Cables and carpet fringes must not be drawn into a robot's brush roller, so two thin bars cross its mouth from front to rear; 200,000 a year. From the mouth's front edge and the floor, the mouth is 38 mm long in a plate whose faces are 4 and 6 mm up and which may be pierced 3 mm ahead of the mouth and 2 mm behind it; the roller's axis is 20 mm back and 19 mm up, and its blades are notched to a 15.4 mm radius at each bar. A stalled roller, 0.2 N m at 19 mm radius, can pull a cable up against the two bars with 10.5 N, on floors that may be wet.

The bar must pass between the floor and the notched roller, whose lowest point there is 3.6 mm up. A 1.2 mm wire centred 2.4 mm up leaves 1.8 mm below it and 0.6 mm above.

Stiffness sets the diameter. Each wire takes 5.3 N over a 43 mm span. Reckoned as pinned at its ends it bends 0.45 mm, within the 0.6 only if the wire cannot also lift in its holes. By the same reckoning a 1.0 mm wire would bend 0.9 mm and touch the roller. The stress lies between 170 MPa with built-in ends and 340 MPa with pinned ones, so the wire should be cold-drawn, not annealed. Stainless 304 stands the damp.

Two bends of 2.0 mm radius make a bow. Its legs go up through the plate, and then the ends are bent outward over it with 2 mm tails. That holds the wire without a screw or glue. The bends' radius keeps it from lifting: in the plate's 1.3 mm holes they bear on the holes' lower edges from the start, so the 0.45 mm of bending leaves 0.15 mm of the gap. Tighter bends of 1.6 mm would rise 0.3 mm before they bore on those edges. With the bending that would make 0.75 mm, so the loaded wire would overrun its gap by 0.15 mm and touch the roller.

CAD program (CadQuery, mm):

```python
"""Guard wire."""

from math import pi
import cadquery as cq

GUARD_Z = 4
GUARD_T = 2
WIRE_X = (-3, 40)
WIRE_D = 1.2
WIRE_BEND, WIRE_Z, WIRE_TURN, WIRE_TAIL = 2, 2.4, 1.2, 2  # the bends bear on the holes' lower edges, so the wire can't lift
bent_over = True

(x0, x1), deck = WIRE_X, GUARD_Z + GUARD_T
path = cq.Workplane("XZ")
if bent_over:
    top = deck + WIRE_TURN
    end = cq.Workplane("YZ", origin=(x0 - WIRE_TURN - WIRE_TAIL, 0, top))
    path = (
        path.moveTo(x0 - WIRE_TURN - WIRE_TAIL, top)
        .lineTo(x0 - WIRE_TURN, top)
        .tangentArcPoint((x0, deck), relative=False)
    )
else:
    top = deck + pi / 2 * WIRE_TURN + WIRE_TAIL
    end = cq.Workplane("XY", origin=(x0, 0, top))
    path = path.moveTo(x0, top).lineTo(x0, deck)

path = (
    path.lineTo(x0, WIRE_Z + WIRE_BEND)
    .tangentArcPoint((x0 + WIRE_BEND, WIRE_Z), relative=False)
    .lineTo(x1 - WIRE_BEND, WIRE_Z)
    .tangentArcPoint((x1, WIRE_Z + WIRE_BEND), relative=False)
    .lineTo(x1, deck)
)
if bent_over:
    path = path.tangentArcPoint((x1 + WIRE_TURN, top), relative=False).lineTo(x1 + WIRE_TURN + WIRE_TAIL, top)
else:
    path = path.lineTo(x1, top)

result = end.circle(WIRE_D / 2).sweep(path.wire())
```
